While a robot's cover is being screwed on, something must hold it at the right height, or its holes won't meet the nuts in the hull. Four of these parts do that, two on each side.

- Each is fixed to the inside of the cover's upright side, which is 1.2 mm steel, and stands on the flat deck.
- The deck's edge lies 4.6 mm inside the cover's side.
- Screw heads of 12 mm diameter stand on the deck, 14.6 mm in from the cover's side. The nearest are 84.5 mm from the rest's middle, measured along the side.
- The cover weighs about 9 kg, and may stand on only two rests for a moment.
- Nothing may show outside except the paint.
- 480 a year, outdoors.

The smallest thing that stands on a deck and holds to a wall is an angle. I make it from 1.2 mm DC01 steel, like the wall it joins, so that the two spot weld well and take the same paint. Spot welds leave no screw head outside.

Both legs are 20 mm. The lower one reaches 15 mm past the deck's edge, enough to land safely. The upper one gives the welding electrodes a flat.

If only two rests bear, each takes 44 N. At the very tip of the leg that gives 44 × 18.8 = 827 N mm, on a section of 40 × 1.2² / 6 = 9.6 mm³: 86 MPa, below the steel's yield. The length of 40 mm settles that, and still stays well clear of the screw heads.

The part in CadQuery (millimetres):

```python
"""Cover rest."""

import cadquery as cq

COVER_T = 1.2
COVER_R = 1.5
REST_W = 20
REST_H = 20
REST_L = 40

bend = COVER_R + COVER_T  # outer radius of the bend

# Section of the bent sheet
result = (
    cq.Workplane("XZ")
    .moveTo(-REST_W, 0)
    .lineTo(-bend, 0)
    .tangentArcPoint((0, bend), relative=False)
    .lineTo(0, REST_H)
    .lineTo(-COVER_T, REST_H)
    .lineTo(-COVER_T, bend)
    .tangentArcPoint((-bend, COVER_T), relative=False)
    .lineTo(-REST_W, COVER_T)
    .close()
    .extrude(REST_L / 2, both=True)
)
```
